A servo motor of 15 Nm, 36 Nm at peak, drives the first of three gear stages in a robot's forearm at up to about 3,000 rpm and in both directions. The pinion sits on the last 22 of the motor's shaft, which is 16.02 thick with a 5 x 5 key, and meshes with a hardened wheel of module 1.5, 75 teeth thinned by 0.03 and 22 face width, its axis 72.75 away and its end faces level with that seat. The centre distance may be off by 0.18, the two stages behind divide any play by 35, and the gears run in oil; 2,000 a year.

The centre distance fixes the teeth: 2 x 72.75 / 1.5 - 75 = 22. At peak the tooth force is 36 / 0.0165 = 2,180 N, which bends a tooth at about 2,180 / (22 x 1.5 x 0.33) = 200 MPa. Case-hardened 16MnCr5 bears that with reversing load and resists wear. The blank is turned, broached and hobbed, then hardened, and bore and flanks are ground.

The teeth run over the full 22, like the wheel's. The bore is 16, so the pinion goes on the shaft with 0.02 of interference and can't creep. A tooth stands over the keyway, and about 4 of metal remain between the keyway's corners and the tooth roots.

I take 0.1 off the tooth thickness. A centre error of 0.18 closes the flanks by 0.13, which this and the wheel's own allowance cover. The play hardly shows behind two more stages.

The part in build123d (millimetres):

```python
"""Axis 4 pinion."""

import math
from functools import cache
from typing import NamedTuple
from build123d import *

def polar(radius, angle, centre=(0, 0)):
    return centre[0] + radius * math.cos(math.radians(angle)), centre[1] + radius * math.sin(math.radians(angle))


def grid(us, vs):
    return [(u, v) for u in us for v in vs]


def rect(u0, u1, v0, v1, r=0):
    """Outlines are lists of corners (u, v, radius); u, v are y, z across X, x, z across Y and x, y across Z."""
    return [(u0, v0, r), (u1, v0, r), (u1, v1, r), (u0, v1, r)]


HERE = Location()
FLIP = Rot(180, 0, 0)
PITCH = {3: 0.5, 4: 0.7, 5: 0.8, 6: 1, 8: 1.25, 10: 1.5, 12: 1.75, 14: 1.5, 16: 2, 20: 1.5, 24: 3}  # M14 and M20 are the fine threads of oil plugs and sockets
CLEARANCE = {3: 3.4, 4: 4.5, 5: 5.5, 6: 6.6, 8: 9, 10: 11, 12: 13.5, 16: 17.5, 24: 26}


class Drilling(NamedTuple):
    """A hole that runs down the z axis of its place; thread is the tapped length."""
    place: Location
    d: float
    depth: float
    thread: float = 0
    reamed: bool = False


class Bolting(NamedTuple):
    """Socket screws M size x length. Their heads bear on the xy plane of the place, and they clamp grip."""
    size: int
    length: float
    grip: float
    place: Location
    points: list

    def places(self, frame=HERE):
        return [frame * self.place * Pos(u, v) for u, v in self.points]

    def clear(self, frame=HERE, below=0, depth=None):
        return [Drilling(p * Pos(Z=-below), CLEARANCE[self.size], (depth or self.grip - below) + 1) for p in self.places(frame)]

    def tapped(self, frame=HERE, through=0, short=False):
        """Short holes stay blind in a wall that has oil behind it."""
        tap, drill = (spare * PITCH[self.size] for spare in ((1.5, 1.5) if short else (2.5, 3)))
        thread = math.ceil((through or self.length - self.grip) + tap)
        return [Drilling(p * Pos(Z=-self.grip), self.size, math.ceil(thread + drill), thread) for p in self.places(frame)]


def facing(up, at):
    """The place on a plane across X, Y or Z whose z axis looks toward up."""
    plane = {"X": Plane.YZ.offset(at), "Y": Plane.XZ.offset(-at), "Z": Plane.XY.offset(at)}[up[1]]
    return plane.location if up in ("+X", "-Y", "+Z") else plane.location * FLIP


def bolting(size, length, grip, up, at, points):
    """Screws whose heads look toward up and bear on the plane at that coordinate."""
    return Bolting(size, length, grip, facing(up, at), [(u, v if up in ("+X", "-Y", "+Z") else -v) for u, v in points])


FIRST_MODULE = 1.5
PINION4_Z = 22


class Motor(NamedTuple):
    """A servo with resolver and brake: flange on z = 0, body toward +z, shaft toward -z."""
    side: float
    length: float
    pilot: float
    hole_pitch: float
    screw: int
    shaft: float
    reach: float
    keyed: float
    torque: float
    amps: float
    kg: float

    @property
    def screws(self):
        return bolting(self.screw, min(self.screw * 2.5 + 5, 30), self.screw + 4, "+Z", self.screw + 4, grid(*[(-self.hole_pitch / 2, self.hole_pitch / 2)] * 2))


MOTOR_4 = Motor(150, 222, 80, 118, 10, 16, 80, 22, 15, 10, 17)
KEYS = {16: (5, 5), 24: (8, 7), 32: (10, 8), 35: (10, 8), 105: (20, 12)}  # DIN 6885 width and height, by shaft; the hollow 105 takes a smaller key than the standard gives it


def outline(corners):
    """The face inside a polygon with rounded corners."""
    points, spans = [Vector(c[0], c[1]) for c in corners], []
    for k, corner in enumerate(corners):
        here, radius = points[k], corner[2] if len(corner) > 2 else 0
        back, on = (points[k - 1] - here).normalized(), (points[(k + 1) % len(points)] - here).normalized()
        half = math.radians(back.get_angle(on)) / 2
        reach = radius / math.tan(half)
        crown = here + (back + on).normalized() * (radius / math.sin(half) - radius) if radius else None
        spans.append((here + back * reach, crown, here + on * reach))
    edges = []
    for (start, crown, end), (following, _, _) in zip(spans, spans[1:] + spans[:1]):
        if crown is not None:
            edges.append(Edge.make_three_point_arc(start, crown, end))
        if (following - end).length > 1e-6:
            edges.append(Edge.make_line(end, following))
    return Face(Wire(edges))


def inset(corners, by, least=3):
    """The outline moved inward; its corners stay round."""
    turn = math.copysign(1, sum(a[0] * b[1] - b[0] * a[1] for a, b in zip(corners, corners[1:] + corners[:1])))
    moved = []
    for before, (u, v, radius), after in zip(corners[-1:] + corners[:-1], corners, corners[1:] + corners[:1]):
        a, b = Vector(u - before[0], v - before[1]).normalized(), Vector(after[0] - u, after[1] - v).normalized()
        shift = Vector(-a.Y - b.Y, a.X + b.X) * (turn * by / (1 + a.dot(b)))
        moved.append((u + shift.X, v + shift.Y, radius and max(radius - by * math.copysign(1, turn * a.cross(b).Z), least)))
    return moved


def across(axis, at):
    return Plane(facing("-Y" if axis == "Y" else "+" + axis, at))


def slab(axis, levels, rounds=(0, 0), ruled=True, at=HERE, mode=Mode.ADD):
    """A loft through outlines at levels (coordinate, corners) along an axis, with the edges of its two ends rounded."""
    with BuildPart() as body:
        sections = [across(axis, level) * outline(corners) for level, corners in levels]
        if all(corners == levels[0][1] for _, corners in levels):
            extrude(sections[0], levels[-1][0] - levels[0][0], dir=getattr(Axis, axis).direction)
        else:
            loft(sections, ruled=ruled)
        for (level, _), radius in zip((levels[0], levels[-1]), rounds):
            if radius:
                fillet(body.edges().filter_by_position(getattr(Axis, axis), level - 0.001, level + 0.001), radius)
    add(at * body.part, mode=mode)


def prism(axis, start, end, corners, rounds=(0, 0), draft=0, at=HERE, mode=Mode.ADD):
    """An extrusion that narrows toward its end by the draft angle."""
    far = inset(corners, abs(end - start) * math.tan(math.radians(draft))) if draft else corners
    slab(axis, [(start, corners), (end, far)], rounds, at=at, mode=mode)


def turned(profile, at=HERE, mode=Mode.ADD):
    """A profile of (radius, z[, corner radius]) revolved about the z axis of a place."""
    revolve(at * Plane.XZ.location * outline(profile), Axis.Z.located(at), mode=mode)


def tap_drill(size):
    return {8: 6.8, 12: 10.2}.get(size, size - PITCH[size])


@cache
def drill_body(d, depth, thread):
    r = tap_drill(d) / 2 if thread else d / 2
    steps = [(d / 2, -thread), (r, -thread)] if thread else []
    return Solid.revolve(Plane.XZ * outline([(0, 1), (d / 2, 1), *steps, (r, -depth), (0, -depth - (0.6 * r if d <= 25 else 0))]), 360, Axis.Z)


def drilled(holes):
    add([drill_body(h.d, h.depth, h.thread).moved(h.place) for h in holes], mode=Mode.SUBTRACT)


def keyseat(shaft, middle, length):
    """DIN 6885 A seat, on the +x side of a shaft along z."""
    width, height = KEYS[shaft]
    prism("X", shaft / 2 - 0.6 * height, shaft / 2 + 1, rect(-width / 2, width / 2, middle - length / 2, middle + length / 2, width / 2), mode=Mode.SUBTRACT)


BACKLASH = 0.1  # off each gear that has a reducer behind it, and off motor 4's pinion, whose mesh thus bears 0.18 of centre error


class Gear(NamedTuple):
    """Spur teeth from z0 to z1 on a turned blank; a tooth and the keyway lie on +x."""
    module: float
    teeth: int
    z0: float
    z1: float
    blank: list
    bore: float = 0
    backlash: float = BACKLASH


def tip(module, teeth):
    return module * (teeth + 2) / 2


def disc_gear(module, teeth, bore, z0, z1, hub=None, backlash=BACKLASH):
    r, b = tip(module, teeth), bore / 2
    hub_r, low, high = hub or (r, z0, z1)
    below, above = [(hub_r, low), (hub_r, z0)] * (low < z0), [(hub_r, z1), (hub_r, high)] * (high > z1)
    return Gear(module, teeth, z0, z1, [(b + 0.5, low), *below, (r, z0), (r, z1), *above, (b + 0.5, high), (b, high - 0.5), (b, low + 0.5)], bore, backlash)


PINION4 = disc_gear(FIRST_MODULE, PINION4_Z, MOTOR_4.shaft, 0, MOTOR_4.keyed)


def teeth_outline(module, teeth, backlash):
    """Involute teeth of 20 degrees, 2.25 modules deep."""
    pressure = math.radians(20)
    pitch_r = module * teeth / 2
    base_r, root_r, tip_r = pitch_r * math.cos(pressure), pitch_r - 1.25 * module, pitch_r + 1.15 * module

    def half(r):
        roll = math.acos(base_r / max(r, base_r))
        return math.degrees((math.pi * module / 2 - backlash) / (2 * pitch_r) + math.tan(pressure) - pressure - math.tan(roll) + roll)

    low = max(base_r, root_r)
    radii, edges = [low + (tip_r - low) * share for share in ((0, 0.12, 0.35, 0.65, 1) if teeth < 50 else (0, 0.5, 1))], []
    for k in range(teeth):
        at = k * 360 / teeth
        for side in (-1, 1):
            flank = [polar(r, at + side * half(r)) for r in radii]
            edges += [Edge.make_three_point_arc(*flank[j:j + 3]) for j in range(0, len(flank) - 1, 2)]
            if root_r < low:
                edges.append(Edge.make_line(polar(root_r, at + side * half(low)), polar(low, at + side * half(low))))
        edges.append(Edge.make_line(polar(tip_r, at - half(tip_r)), polar(tip_r, at + half(tip_r))))
        edges.append(Edge.make_three_point_arc(*(polar(root_r, a) for a in (at + half(low), at + 180 / teeth, at + 360 / teeth - half(low)))))
    return Face(Wire(edges))


def keyway(shaft, z0, z1):
    width, height = KEYS[shaft]
    prism("Z", z0, z1, rect(0, shaft / 2 + 0.4 * height + 0.3, -width / 2, width / 2), mode=Mode.SUBTRACT)


gear = PINION4
holes = ()
seat = None

with BuildPart() as part:
    turned(gear.blank)
    if gear.bore:
        keyway(gear.bore, gear.z0 - 20, gear.z1 + 20)
    if seat:
        keyseat(*seat)
    if holes:
        drilled(holes)
    gaps = Face(Wire.make_circle(tip(gear.module, gear.teeth) + 5), [teeth_outline(gear.module, gear.teeth, gear.backlash).outer_wire()])
    extrude(Pos(Z=gear.z0) * gaps, gear.z1 - gear.z0, dir=(0, 0, 1), mode=Mode.SUBTRACT)

result = part.part
```
